Two pressure regulators set the air for the floating table top of a mask aligner. Each needs a bracket on the front face of the frame's upper rear rail, a steel tube 60 mm high.

The regulator stands upside down, its knob pointing to the floor. Its shoulder, 38 mm across, rests on the bracket 17 mm below the rail's top edge. Above the shoulder is a body 40 mm square. Below it an M30 x 1.5 neck, 8 mm long, takes a panel nut 5 mm high and 36 mm across flats. Body and nut must clear the rail, but keep the regulator close to it.

With its fittings a regulator weighs 0.2 kg. The user finds the knob by feel from under the table and may push on it with 50 N. The air is that of a clean room at 22 °C. Quantity: 240 a year.

A flat plate with one hole does this job. I laser-cut it from mild steel, which can be welded to the rail along one edge and powder-coated with the frame.

The neck decides the thickness: 8 mm of thread less a 5 mm nut leaves 3 mm.

The hole is 30.5 mm wide and its centre lies 24 mm from the rail. The regulator's body then clears the rail by 24 - 20 = 4 mm, and the nut's corners by 24 - 20.8 = 3.2 mm.

The plate is 48 mm square, so the 38 mm shoulder is supported all round and the weld is 48 mm long. A 50 N push bends the plate at the weld with 50 × 24 / (48 × 3² / 6) = 17 N/mm², which is little for this steel.

The two free corners are rounded to 8 mm, because hands reach for the knob without seeing the bracket.

CAD program (OpenSCAD, mm):

```openscad
// Regulator bracket.

$fn = 96;

REG_BRACKET_T = 3;
REG_BRACKET_HALF = 24;
corner_r = 8;
hole_d = 30.5;
eps = 0.01;

// Square plate with its two front corners rounded
module outline() {
    hull() {
        for (x = [-1, 1])
            translate([x * (REG_BRACKET_HALF - corner_r), -REG_BRACKET_HALF + corner_r])
                circle(r = corner_r);
        translate([-REG_BRACKET_HALF, 0])
            square([2 * REG_BRACKET_HALF, REG_BRACKET_HALF]);
    }
}

// One regulator sits in it, knob down. The origin is the hole's centre on the
// underside; the edge at y = +24 is welded to the rail.
module regulator_bracket() {
    difference() {
        linear_extrude(REG_BRACKET_T)
            outline();
        translate([0, 0, -eps])
            cylinder(d = hole_d, h = REG_BRACKET_T + 2 * eps);
    }
}

regulator_bracket();
```
